We need the rear arm of a quadcopter, 800 a year, two to a frame. One part should serve left and right.

Measure from the motor axis, inward along the arm. The motor bolts on top with four M3 screws on a 16 or 19 mm circle, at 45° to the arm, and its shaft clip, up to 7 mm across, turns below its face. Two plates grip the root from 110.5 mm inward, with M3 screws at 117 and 158 mm. The frame's centre line crosses the arm's axis at 177.8 mm, at 47° to it, and the opposite arm comes up to the same line.

The motor lifts with 20 N and weighs about 70 g with its propeller. Expect sideways blows at the tip in crashes. Motor wires lie on the arm. A soft guard is pushed over the tip and lies under the motor pad; its stud fills a window in the tip, 9 to 19.5 mm outward of the motor axis.

Bending at the outer root screw sets the section: 20 N x 117 mm = 2,340 N·mm. An arm 15 mm wide and 6 mm thick has 71 mm³ beside the 3.2 mm hole, so 33 MPa. Phenolic laminate takes roughly 100 MPa, insulates the wires and routs from sheet in one piece.

It is not stiff enough. The free length would bend about 4 mm at full thrust and ring near 40 Hz, too close to the band in which the flight controller corrects. So the arm is routed from 3K twill carbon-epoxy sheet, also 6 mm thick, with one of its two fibre directions along the arm. At about 50 GPa against 8 it bends about 0.7 mm and rings near 100 Hz, and it is several times as strong. It costs more and it conducts, so the motor wires need a sleeve where they lie on the arm.

Four radial slots take both motor circles, round an 8 mm relief for the shaft clip. The pad widens to about 24 mm there.

The tip is 24 mm outside the motor axis, so a blow there shears the root between the screws with 141/41 = 3.4 times its force. Two round 7.5 mm holes lighten that stretch and keep a solid web between them. The unloaded end beyond the inner screw has a larger window with 2.5 mm walls. The root is cut to the centre line, and the flat, symmetrical thickness lets the arm be turned over for the other side.

The model, in CadQuery:

```python
"""Rear arm."""

import math
import cadquery as cq

M3_HOLE = 3.2
CORNER = 1.2  # smallest inside radius of a routed outline
ARM_T = 6  # carbon-epoxy twill, one fibre direction along the arm
MOTOR_X = 130
REAR_ARM = {"sweep": 43, "screws": (-158, -117), "holes": 2}
ARM_W = 15
ROOT_GAP, ROOT_R = 0.05, 1  # left and right roots butt on the centre line
REAR_ROOT = (5, -4)
ROOT_HOLE_D, ROOT_HOLE_U, ROOT_HOLE_PITCH = 7.5, 9, 14  # round holes between the screws; the webs beside them carry a sideways blow
ROOT_WALL, ROOT_LAND = 2.5, 5  # a window lightens the unloaded end, and ends this far inboard of the inner screw
MOTOR_PCD, MOTOR_RELIEF = (16, 19), 8  # M3 motor patterns 16 and 19
MOTOR_PAD = [(-14.5, ARM_W / 2, 9), (-9, 12.2, 1), (-4.5, 11.5, 1), (-2, 9.3, 2), (1.5, 9.3, 2), (4, 11.3, 1),
             (9, 11.9, 1), (11.5, 9.7, 3), (18, 7.2, 2), (24, 1.5, 1)]
TIP_WINDOW = [(8.3, 0, CORNER), (13, 3.8, CORNER), (19.5, 2, CORNER)]


def outline(corners):
    """A sketch through corners (x, y, radius)."""
    points = [c[:2] for c in corners]
    shape = cq.Sketch().polygon(points + points[:1])
    for x, y, radius in corners:
        shape = shape.vertices(cq.selectors.NearestToPointSelector((x, y, 0))).fillet(radius).reset()
    return shape


def along_arm(half):
    """The whole outline from the half that lies at +v."""
    return [(u, -v, radius) for u, v, radius in half] + [c for c in half[::-1] if c[1]]


def u_at(arm, x, v):
    """How far along the right arm its line v crosses a given x."""
    a = math.radians(arm["sweep"])
    return (x - MOTOR_X + v * math.sin(a)) / math.cos(a)


def routed_arm(arm, corner_x, butt_v):
    """An arm about its motor axis."""
    v, inner = ARM_W / 2, arm["screws"][0]
    root = [(u_at(arm, x, across), across) for x, across in ((ROOT_GAP, v), (ROOT_GAP, butt_v), (corner_x, -v))]
    window_end = inner - ROOT_LAND + ROOT_WALL
    slot_length = (MOTOR_PCD[1] - MOTOR_PCD[0]) / 2 + M3_HOLE
    return (
        cq.Workplane("XY")
        .placeSketch(outline([*along_arm(MOTOR_PAD), *[(*p, ROOT_R) for p in root]]))
        .extrude(ARM_T)
        # radial slots that take both motor patterns
        .polarArray(sum(MOTOR_PCD) / 4, 45, 360, 4)
        .slot2D(slot_length, M3_HOLE)
        .cutBlind(ARM_T)
        .pushPoints([(0, 0)])
        .placeSketch(outline(along_arm(TIP_WINDOW)))
        .cutBlind(ARM_T)
        .pushPoints([(0, 0)])
        .circle(MOTOR_RELIEF / 2)
        .cutBlind(ARM_T)
        .pushPoints([(u, 0) for u in arm["screws"]])
        .circle(M3_HOLE / 2)
        .cutBlind(ARM_T)
        .pushPoints([(inner + ROOT_HOLE_U + k * ROOT_HOLE_PITCH, 0) for k in range(arm["holes"])])
        .circle(ROOT_HOLE_D / 2)
        .cutBlind(ARM_T)
        .polyline([(window_end, -v), (window_end, v), *root])
        .close()
        .offset2D(-ROOT_WALL - CORNER)
        .offset2D(CORNER)
        .cutBlind(ARM_T)
    )


result = routed_arm(REAR_ARM, *REAR_ROOT)
```
